- Joins the arms, circuit board and canopy of a toy quadcopter; 100,000 a year.
- Datum: body's centre, in the plane of the arms' axes; Y to the nose, Z up, mm.
- Arms: 8.6 tubes on the diagonals, ending 30.6 out, each with a vertical hole (2.72 above, 2.12 below) 38.6 out. A landing loads each with 1.12 N m upward.
- Belly: shuts it at Z 0, by two 1.7 screws per arm, 40 out and 7 aside.
- Board: 40 x 48, top at Z 7.3, screws at X ±16.5, Y ±20.5; a notch 10 wide runs from its front edge back to Y 19.
- Switch lever (left, 4 x 1.5 with travel) and camera socket (right, 6.8 x 3.5) pass out at Y −1, Z 4.7.
- Two 1.8 battery leads at X ±2, Y 20, Z 0.8 must bear a pull.
- Canopy: screw at Y 23.3, Z 34; slots 6.9 x 2.5 at X ±31.8, Y −1, Z 22.5. A thumb may press its roof with 30 N at Y 7.5.
- Under the canopy: the aerial rises from the board at X 0, Y −21.5; lamps shine up at X 4, Y −21 and X 9, Y 21; the board's barometer needs air.
- Keep clear: rings of oval section, 13 wide, outer radius 79, about X ±81, Y ±81, Z 7.9 to 18.5; and their collars round the arms, 10.7 across, whose inner ends are 46.05 out.

The landing moment decides the shape. Each arm lies in a half socket with a 1.6 mm wall, and two 1.3 mm gussets run from it up to the roof, so the arm pushes against the whole hood. The socket's bore is 8.52 mm, so the belly's screws squeeze the 8.6 mm tube. A stepped peg, 2.8 and 2.2 mm, is 0.08 mm tight in the arm's two holes and stops it turning or pulling out.

The part is injection moulded in ABS with 1 mm walls. Everything opens along Z, so the tool needs no slides; the side openings are notches that run down to the seam.

The hood rises 12 mm from the seam over the board and drops to 4 mm behind Y −26, where the rear rings pass over it. The board hangs on four bosses. A fork from the roof grips the battery leads in 1.6 mm slots. A hollow post and two raked brackets carry the canopy.

CAD program (build123d, mm):

```python
"""Chassis. The brief's Z 0 is at Z 24 here.

At a corner, X runs from the rotor's axis along the arm; the body's centre is at X 114.55.
"""

import math
from build123d import *

WALL = 1  # of the body's mouldings
DRAFT = 1  # degrees
LEAD_IN = 0.3  # bevel at the pegs' tips and the mouths of the fork's slots
BODY_PILOT = 1.4
BODY_BOSS = 4
PILOT_DEPTH = 5
HUB = 81  # rotor axes from the middle, both ways
SIDES = [(-1, 1), (1, 1), (1, -1), (-1, -1)]  # front left, front right, rear right, rear left
ARM_Z = 24  # height of the arms, and of the seam between chassis and belly
ARM_D = 8.6
PEG_X = 76
PEG_DS = (2.8, 2.2)
COLLAR_END = 68.5
BODY_PLAN = [(17, 34), (21.5, 28), (21.5, -28), (15, -45)]
BODY_HALF = BODY_PLAN[1][0]
BODY_ROUND, BELLY_ROUND, HOOD_ROUND = 5, 2, 1.5
HOOD_Z = 36
HOOD_Y = -26
DECK_Z = 28
CEILING = HOOD_Z - WALL
SOCKET_BORE = ARM_D - 0.08  # the belly's screws squeeze the arm
SOCKET_WALL = 1.2
UPPER_SOCKET_WALL = 1.6  # the chassis's half takes the arm's thrust in a landing
SOCKET_X = (COLLAR_END + 0.2, 87.5)
CLAMP_X = 74.5
CLAMP_Y = 7
CLAMP_RIB = (2.6, 3.6)
GUSSET_X, GUSSET_Y, GUSSET_T, GUSSET_TOP, GUSSET_SLOPE = 72, 1.4, 1.3, HOOD_Z - 0.4, 30  # a pair from each socket up to the hood's roof
BOARD_SCREW_X, BOARD_SCREW_Y = 16.5, 20.5
BRACKET_Y, BRACKET_HALF, BRACKET_LEG, BRACKET_Z = -1, 4.5, 1.8, 31.5
BRACKET_FOOT_X, BRACKET_HEAD_X, SHELF_X, SHELF_T = (13.5, 21.4), (27, 30.5), (28.5, 33.5), 1.2
POST_D, POST_TOP, POST_DRAFT = 5.6, 58, 1.5
FORK_Y, FORK_W, FORK_T, FORK_Z, FORK_SLOT = 20.2, 8.4, 1.4, 23.2, 1.6  # grips the board's battery leads against a pull
PORT_D, PORT_PLAY, PORT_DRAFT = 2.4, 0.25, 3  # holes in the hood for lamps and aerial; notches for the switch and the camera's plug
BATTERY_T = 7.5
BATTERY_Z = 15
BATTERY_WIRE = 1.8
BOARD_T = 0.8
BOARD_Z = 30.5
BOARD_TOP = BOARD_Z + BOARD_T
AERIAL_AT = (0, -21.5)
TAIL_LAMP_AT, NOSE_LAMP_AT = (4, -21), (9, 21)
BATTERY_CONNECTOR = (2, 4, 1.4, 8.4, 4.6, 11, 19, 0)  # in line, with 1.5 mm banana contacts
CAMERA_CONNECTOR = (4, 1.25, 0.5, 6.8, 3.5, 5.5, 13.5, 0)  # Molex PicoBlade, right angle
SWITCH_W = 3.7
LEVER_W = 2
LEVER_T = 1.5
SWITCH_TRAVEL = 2
CANOPY_Z = 46.5
TAB_X = 31.8
TAB_W = 2.2
TAB_L = 6.6
TAB_H = 2.2
WELL_Y = 23.3
CORNERS = [Location((x * HUB, y * HUB, 0), (0, 0, math.degrees(math.atan2(-y, -x)))) for x, y in SIDES]


def tan(degrees):
    return math.tan(math.radians(degrees))


def pillar(d, z0, z1, draft=DRAFT):
    """A boss or a hole on the Z axis: d across at z0, narrowing toward z1."""
    height, plane = abs(z1 - z0), Plane((0, 0, z0), x_dir=(1, 0, 0), z_dir=(0, 0, z1 - z0))
    if draft:
        return Solid.make_cone(d / 2, d / 2 - height * tan(draft), height, plane)
    return Solid.make_cylinder(d / 2, height, plane)


def rod(d, x0, x1, z=ARM_Z):
    """A cylinder along X."""
    return Solid.make_cylinder(d / 2, x1 - x0, Plane((x0, 0, z), z_dir=(1, 0, 0)))


def both(half):
    return -half, half


def lying(face, z, way=1):
    """The face at height z, to be extruded up (1) or down (-1)."""
    face = face.moved(Location((0, 0, z)))
    return face if face.normal_at().Z * way > 0 else -face


def oblong(xs, ys, radius=0):
    """A rectangle between two x and two y, with round corners if a radius is given."""
    with BuildSketch() as outline:
        with Locations((sum(xs) / 2, sum(ys) / 2)):
            Rectangle(max(xs) - min(xs), max(ys) - min(ys))
        if radius:
            fillet(outline.vertices(), radius)
    return outline.face()


def polygon(points):
    return Face(Wire.make_polygon(points))


def mirrored(points):
    """The right half of an outline, followed by its left half."""
    return [*points, *((-x, y) for x, y in reversed(points) if x)]


CLAMPS = [corner * Location((CLAMP_X, y)) for corner in CORNERS for y in both(CLAMP_Y)]
BOARD_SCREWS = [(x * BOARD_SCREW_X, y * BOARD_SCREW_Y) for x, y in SIDES]
BATTERY_LEAD_Z = BATTERY_Z + BATTERY_T + BATTERY_CONNECTOR[4] / 2  # the battery's plug and socket lie on top of the cell
PORTS = [(-1, LEVER_W + SWITCH_TRAVEL, BOARD_Z - SWITCH_W / 2, LEVER_T), (1, CAMERA_CONNECTOR[3], BOARD_Z - CAMERA_CONNECTOR[4] / 2, CAMERA_CONNECTOR[4])]


def poles(connector):
    count, pitch = connector[:2]
    return [(k - (count - 1) / 2) * pitch for k in range(count)]


def body_outline(inset):
    with BuildSketch() as outline:
        Polygon(*mirrored(BODY_PLAN)[::-1], align=None)
        fillet(outline.vertices(), BODY_ROUND)
        if inset:
            offset(amount=-inset)
    return outline.face()


def body_tub(z, inset):
    """Chassis or belly from the seam to z, or the room that lies so far inside it."""
    way = 1 if z > ARM_Z else -1
    with BuildPart() as tub:
        extrude(lying(body_outline(inset), ARM_Z, way), abs(z - ARM_Z) - inset, taper=2 * DRAFT)
        fillet(tub.faces().sort_by(Axis.Z)[-1 if way > 0 else 0].edges(), (HOOD_ROUND if way > 0 else BELLY_ROUND) - inset)
    return tub.part


def hood(inset):
    """The chassis: high over the flight board, and stepped down at the tail to pass under the bumpers."""
    with BuildPart() as shell:
        add(body_tub(HOOD_Z, inset))
        with BuildSketch(Plane.YZ):
            y, z = HOOD_Y + inset, DECK_Z - inset
            Polygon((y, z), (y + (HOOD_Z - z) * tan(2 * DRAFT), HOOD_Z), (BODY_PLAN[-1][1], HOOD_Z), (BODY_PLAN[-1][1], z), align=None)
        extrude(amount=BODY_HALF, both=True, mode=Mode.SUBTRACT)
    return shell.part


def half_socket(d, way, inset=0):
    """Half of an arm's socket or of its bore, above (1) or below (-1) the seam."""
    ends = (SOCKET_X[0], SOCKET_X[1] - inset)
    with BuildPart() as half:
        add(rod(d, *ends))
        extrude(lying(oblong(ends, both(d)), ARM_Z, way), d, taper=DRAFT, mode=Mode.INTERSECT)
    return half.part


def upper_socket():
    """The chassis's half of a socket, bevelled at its mouth to the size of the belly's."""
    with BuildPart() as socket:
        add(half_socket(SOCKET_BORE + 2 * UPPER_SOCKET_WALL, 1))
        chamfer(socket.faces().sort_by(Axis.X)[0].edges().sort_by(Axis.Z)[-1], UPPER_SOCKET_WALL - SOCKET_WALL)
    return socket.part


def arm_peg():
    root, tip, r = PEG_DS[0] / 2, PEG_DS[1] / 2, ARM_D / 2
    with BuildPart() as peg:
        with BuildSketch(Plane.XZ.shift_origin((0, 0, ARM_Z))):
            Polygon((0, r + 0.2), (0, -r - 0.4), (tip - LEAD_IN, -r - 0.4), (tip, -r), (tip, 1.2 - r), (root, r - 1.2), (root, r + 0.2), align=None)
        revolve(axis=Axis.Z)
    return peg.part.moved(Location((PEG_X, 0)))


def socket_gusset():
    foot_z = ARM_Z + SOCKET_BORE / 2
    with BuildPart() as gusset:
        extrude(lying(oblong(SOCKET_X, both(GUSSET_T / 2)), foot_z), GUSSET_TOP - foot_z, taper=DRAFT)
        split(bisect_by=Plane((GUSSET_X, 0, foot_z + UPPER_SOCKET_WALL), z_dir=(-tan(GUSSET_SLOPE), 0, 1)), keep=Keep.BOTTOM)
    return gusset.part


def port_shape(side, half, top, xs):
    """Rises from the seam in the chassis's side wall, and narrows to half at its top."""
    foot = half + (top - ARM_Z) * tan(PORT_DRAFT)
    section = polygon([(side * xs[0], BRACKET_Y + y, z) for y, z in mirrored([(foot, ARM_Z), (half, top)])])
    return Solid.extrude(section, (side * (xs[1] - xs[0]), 0, 0))


def port_notches():
    return [port_shape(side, width / 2 + PORT_PLAY, z + height / 2 + PORT_PLAY, (BODY_HALF - 2, BODY_HALF + 1)) for side, width, z, height in PORTS]


def bracket_leg_section(xs, z):
    """Across the leg of a canopy bracket; it is thinner on its upper, inner side for draft."""
    inner, outer = BRACKET_LEG / 2 - 0.25, BRACKET_LEG / 2
    return polygon([(xs[0], -inner, z), (xs[1], -outer, z), (xs[1], outer, z), (xs[0], inner, z)])


def canopy_bracket():
    """A raked leg and a shelf, with the tab that enters the canopy's side slot."""
    with BuildPart() as bracket:
        loft([bracket_leg_section(BRACKET_FOOT_X, BRACKET_Z), bracket_leg_section(BRACKET_HEAD_X, CANOPY_Z)], ruled=True)
        extrude(lying(oblong(SHELF_X, both(BRACKET_HALF), 0.6), CANOPY_Z, -1), SHELF_T)
        with BuildSketch(Plane.XY.offset(CANOPY_Z)):
            with Locations((TAB_X, 0)):
                SlotOverall(TAB_L, TAB_W, rotation=90)
        extrude(amount=TAB_H, taper=3)
    return bracket.part


def lead_fork():
    """Hangs through the board's notch; the battery leads are pressed into its two slots."""
    top, half = BATTERY_LEAD_Z + BATTERY_WIRE / 2, FORK_SLOT / 2
    with BuildPart() as fork:
        extrude(lying(oblong(both(FORK_W / 2), [FORK_Y + y for y in both(FORK_T / 2)]), CEILING, -1), CEILING - FORK_Z, taper=DRAFT)
        with BuildSketch(Plane.XZ.offset(-FORK_Y)):
            with Locations(*[(x, 0) for x in poles(BATTERY_CONNECTOR)]):
                Polygon(*mirrored([(half + LEAD_IN, FORK_Z), (half, FORK_Z + 0.6), (half, top)]), align=None)
        extrude(amount=FORK_T, both=True, mode=Mode.SUBTRACT)
    return fork.part


with BuildPart() as chassis:
    add(hood(0))
    with Locations(*CORNERS):
        add(upper_socket())
        add([socket_gusset().moved(Location((0, y))) for y in both(GUSSET_Y)])
        rib = oblong([CLAMP_X + x for x in both(CLAMP_RIB[0] / 2)], both(CLAMP_Y))
        add(Solid.extrude_taper(lying(rib, ARM_Z), (0, 0, CLAMP_RIB[1]), DRAFT))
    with Locations(*CLAMPS):
        add(pillar(BODY_BOSS, ARM_Z, ARM_Z + PILOT_DEPTH + WALL))
        add(pillar(BODY_PILOT, ARM_Z, ARM_Z + PILOT_DEPTH), mode=Mode.SUBTRACT)
    with Locations((0, BRACKET_Y)):
        with PolarLocations(0, 2):
            add(canopy_bracket())
    add(hood(WALL), mode=Mode.SUBTRACT)
    with Locations(*CORNERS):
        add(half_socket(SOCKET_BORE, 1, SOCKET_WALL), mode=Mode.SUBTRACT)
        add(arm_peg())
    # the flight board hangs on four bosses
    with Locations(*BOARD_SCREWS):
        add(pillar(BODY_BOSS, CEILING, BOARD_TOP))
        add(pillar(BODY_BOSS, CEILING, BOARD_TOP + PILOT_DEPTH + WALL))
        add(pillar(BODY_PILOT, BOARD_TOP, BOARD_TOP + PILOT_DEPTH), mode=Mode.SUBTRACT)
    add(lead_fork())
    # post for the canopy's screw
    with Locations((0, WELL_Y)):
        add(pillar(POST_D, CEILING, POST_TOP, POST_DRAFT))
        add(pillar(BODY_PILOT, POST_TOP, POST_TOP - PILOT_DEPTH), mode=Mode.SUBTRACT)
        add(pillar(POST_D - 2 * WALL, CEILING, POST_TOP - PILOT_DEPTH - WALL, POST_DRAFT), mode=Mode.SUBTRACT)
    # openings for the switch's lever and the camera's socket; holes under the canopy for lamps and aerial, which also vent the barometer
    add(port_notches(), mode=Mode.SUBTRACT)
    with Locations(AERIAL_AT, TAIL_LAMP_AT, NOSE_LAMP_AT):
        add(pillar(PORT_D, CEILING, HOOD_Z, 0), mode=Mode.SUBTRACT)

result = chassis.part
```
